A copper bar that carries 500 A of welding return has to be held on a steel gear case without touching it. Measure from the case's edge, outward positive.

The bar is 25 wide, 15 thick and 58 long. It lies along the edge, from 7.5 to 32.5 outside it, and has two M5 threads in its underside, 20 out and 16 apart. One end of the bar overhangs, so that cable lugs can be clamped to both its faces, 30 along from the midpoint between those threads. The case's flat top offers two M5 threads, 12 and 32 inside the edge, opposite that midpoint.

A turning table passes 47 above the case top, and the bar with its lug and bolt takes 29.7 of that. Bolts that clamp the work hang up to 40 under the table and sweep over the case, almost to its edge, so that only 7 is free there. Someone will pull on the cable: allow 200 N. Hot spatter lands here, and the yearly need is 200.

The part must insulate, stand heat and not creep under its screws. Phenolic laminate does all three, where a thermoplastic would soften near spatter. It is milled from 6 mm sheet.

The thickness leaves 11.3 mm between the lug's barrel and the table. On the case it leaves 1 mm under the work's bolts, so the strip can't be thicker and its screws must be sunk. An upward pull of 200 N on the lugs acts 32 mm outside the nearest screw in the case and bends the strip with 6.4 N m. Across that screw's countersink 20 mm of width is left, which gives about 53 MPa. The lugs also stand 30 mm to one side of that screw, which twists the strip with 6 N m and adds about 31 MPa of shear. Together that makes about 68 MPa, two thirds of what laminate carries.

The strip is 76.5 long: 44 on the case, and 32.5 outside, flush with the bar. The two pairs of screws never meet. Those into the case are countersunk from above, those into the bar from below, so each head is sunk and no screw joins copper to steel. Between the bar and the nearest countersink in the top face 13.5 mm of laminate stays bare. The corners have a 3 mm radius.

CAD program (CadQuery, mm):

```python
"""Terminal strip."""

import cadquery as cq

CLEARANCE = {3: 3.4, 4: 4.5, 5: 5.5, 6: 6.6, 8: 9, 10: 11, 12: 13.5}  # ISO 273, medium
PLATE_CORNER = 3
PAD_T = 6
STRIP_W = 32
STRIP_IN = 44
BAR_X = 20
BAR_W = 25
STRIP_OUT = BAR_X + BAR_W / 2
STRIP_SCREWS, BAR_SCREWS = [(-12, 0), (-32, 0)], [(BAR_X, -8), (BAR_X, 8)]
SINK_D = 12

strip = (
    cq.Workplane("XY", origin=(-STRIP_IN, 0, 0))
    .box(STRIP_IN + STRIP_OUT, STRIP_W, PAD_T, centered=(False, True, False))
    .edges("|Z")
    .fillet(PLATE_CORNER)
    .faces(">Z")
    .workplane(origin=(0, 0, 0))
    .pushPoints(STRIP_SCREWS)
    .cskHole(CLEARANCE[5], SINK_D, 90)  # for ISO 10642 M5
    .faces("<Z")
    .workplane(origin=(0, 0, 0))
    .pushPoints(BAR_SCREWS)
    .cskHole(CLEARANCE[5], SINK_D, 90)
)

result = strip
```
